A spring unit helps a robot's shoulder to lift. Its rod pulls on the arm at one end and squeezes the springs through a flange at the other. Distances are in mm from the axis of the arm-end eye.

- The eye is a steel ring, 94 outside and 68 wide, its axis across the rod.
- The rod slides 320 through a greased bronze bush and a wiper, both for 35. They sweep it from about 60 to 440.
- The spring flange has a 24.1 bore in a web 18 thick, whose front face lies at 508.7. It must be held there and come off for service.
- Pull: 3.6 to 8.5 kN, once per lift.
- Dust reaches the exposed length.
- Needed: 200 a year.

The bush and wiper set the main diameter, 35, less 0.14 to slide. The pull alone would need far less: at the thinnest place, a 20 mm relief behind the thread, 8.5 kN gives 27 MPa.

The rod steps down to 24 at 508.7. The flange's web seats on that shoulder, and an M24 nut holds it from behind, so it can be taken off. But the springs stay squeezed even with the rod fully in, and the thread behind the web is only 31 long: undone freely, the nut would let over 3 kN throw the flange off. A press must hold the flange before the nut is touched, and then let the springs out slowly, by about 235. A lead-in at the shoulder lets the rod enter its bush unharmed.

At the other end the rod is coped to the eye's 47 radius and welded all round. C45 turns and grinds well but can harden beside a weld, so the joint is preheated. Hard chrome goes on after welding, to stand up to dust under the wiper. The long, slim shape is turned on the tailstock.

CAD program (FreeCAD, mm):

```python
"""Rod of the balancer, the spring unit: z = 0 on the eye's axis, and the rod runs toward -z."""

import math
import FreeCAD as App
import Part
from FreeCAD import Vector

SHOULDER = (-390, 925)  # the arm's pivot (x, z), from the middle of the robot's foot
LUG = 268  # the balancer pulls this far behind the shoulder
TRUNNION = (258, 970)  # of the balancer; its dead centre is with the lower arm 4 degrees forward
EYE_D, EYE_WIDTH = 94, 68
ROD_D = 35
ROD_PLAY = 0.14
ROD_THREAD = 24
PISTON_X = 164
PISTON_HUB = 38
RELIEF = 4


def cope_start(width):
    """From the middle of the eye to where the edge of a rod of this width meets it, rounded down, plus 2."""
    return math.floor(math.sqrt((EYE_D / 2) ** 2 - (width / 2) ** 2)) + 2


PISTON_WEB = 18
BALANCER_SPAN = (TRUNNION[0] - SHOULDER[0] - LUG, TRUNNION[1] - SHOULDER[1])
ROD_EYE_X = -math.hypot(*BALANCER_SPAN)
ROD_SHOULDER = ROD_EYE_X - PISTON_X + PISTON_HUB
ROD_NUT = ROD_SHOULDER - PISTON_WEB
ROD_END, ROD_PITCH = ROD_NUT - 31, 3
ROD_RELIEF_D = ROD_THREAD - 4
ROD_PROFILE = [(0, ROD_END), (ROD_THREAD / 2 - ROD_PITCH, ROD_END), (ROD_THREAD / 2, ROD_END + ROD_PITCH), (ROD_THREAD / 2, ROD_NUT + 2), (ROD_RELIEF_D / 2, ROD_NUT + 2),
               (ROD_RELIEF_D / 2, ROD_NUT + 2 + RELIEF), (ROD_THREAD / 2, ROD_NUT + 2 + RELIEF), (ROD_THREAD / 2, ROD_SHOULDER), (ROD_D / 2 - 1.5, ROD_SHOULDER),
               ((ROD_D - ROD_PLAY) / 2, ROD_SHOULDER + 4), ((ROD_D - ROD_PLAY) / 2, 2 - cope_start(ROD_D)), (0, 2 - cope_start(ROD_D))]

profile = Part.makePolygon([Vector(x, 0, z) for x, z in ROD_PROFILE + ROD_PROFILE[:1]])
rod = Part.Face(profile).revolve(Vector(0, 0, 0), Vector(0, 0, 1), 360)
eye = Part.makeCylinder(EYE_D / 2, EYE_WIDTH, Vector(0, -EYE_WIDTH / 2, 0), Vector(0, 1, 0))

result = rod.cut(eye)
Part.show(result)
```
